The free-running front wheel of a small planting machine turns on this hub. It runs on a 15 mm stub axle with two sealed ball bearings, 15 x 32 x 9 mm, set flush with the hub's ends. The wheel's double disc, with a 40.4 mm hole, is welded on at mid-length; stiffening cones with 33 mm holes are welded to both end faces, which must stand 30 mm either side of the middle. The wheel is 336 mm across and carries 0.3 kN, with perhaps half that sideways at the ground. Yearly quantity is 600, and the machine is washed down often.

This is plain bar work: S235 turned to 40 mm diameter and 60 mm long, a steel that welds easily to the disc and cones.

Each end has a seat 9 mm deep for its bearing, bored to 31.98 mm for a light press fit. Between them the bore drops to 26 mm. That leaves a 3 mm shoulder behind each outer race and clears the axle.

With the bearings at the very ends their middles are 51 mm apart. A side force of 150 N at the tyre then loads them with 150 x 168 / 51, about 0.5 kN, which is modest for this size. The wall round the seats is 4 mm, and the cones are welded to that ring. The seats are best finished after welding, since the heat will pull them.

The model, in build123d:

```python
"""Front hub."""

import math
from functools import cache
from build123d import *

PRESS = 0.02  # the seat of a pin or a race is so much under size
DISC = 2
CONE = [(0, 0), (20, 0, 3), (66, 28, 3), (76, 28)]


def rounded(points, radii, closed):
    """Lines through the points, with an arc at each corner that has a radius."""
    points, edges, stops = [Vector(p) for p in points], [], []
    for k, (p, r) in enumerate(zip(points, radii)):
        if not r or not closed and k in (0, len(points) - 1):
            stops.append((p, p))
            continue
        u, v = (points[k - 1] - p).normalized(), (points[(k + 1) % len(points)] - p).normalized()
        half = math.radians(u.get_angle(v)) / 2
        stops.append((p + u * (r / math.tan(half)), p + v * (r / math.tan(half))))
        edges.append(Edge.make_three_point_arc(stops[-1][0], p + (u + v).normalized() * (r / math.sin(half) - r), stops[-1][1]))
    pairs = zip(stops, stops[1:] + stops[:1] * closed)
    return Wire(edges + [Edge.make_line(a[1], b[0]) for a, b in pairs if (a[1] - b[0]).length > 1e-6])


def upward(wire):
    face = Face(wire)
    return face if face.normal_at().Z > 0 else -face


def outline(*corners, r=0):
    """A face through corners (x, y) or (x, y, radius); r is the radius of those that name none."""
    return upward(rounded([c[:2] for c in corners], [c[2] if len(c) > 2 else r for c in corners], True))


def turned(steps, bore=0, edge=0.5, z=0):
    """Revolves steps (diameter, length) about z, round a bore or steps of one, with the ends chamfered."""
    def run(rows, lean):
        points, at = [], z
        for d, long in rows:
            points += [(d / 2, at), (d / 2, at + long)]
            at += long
        (r0, z0), (r1, z1) = points[0], points[-1]
        return [(r0 + lean, z0), (r0, z0 + abs(lean)), *points[1:-1], (r1, z1 - abs(lean)), (r1 + lean, z1)] if lean else points
    inside = bore if isinstance(bore, list) else [(bore, sum(s[1] for s in steps))]
    spun(run(steps, -edge) + run(inside, edge if bore else 0)[::-1])


def spun(corners, mode=Mode.ADD):
    """Revolves corners (r, z) or (r, z, radius) about z."""
    revolve(Plane.XZ * outline(*corners), Axis.Z, mode=mode)


@cache
def make_front_hub():
    with BuildPart() as hub:
        turned([(40, 2 * (CONE[-1][1] + DISC))], [(32 - PRESS, 9), (26, 2 * (CONE[-1][1] + DISC) - 18), (32 - PRESS, 9)], z=-CONE[-1][1] - DISC)
    return hub.part


result = make_front_hub()
```
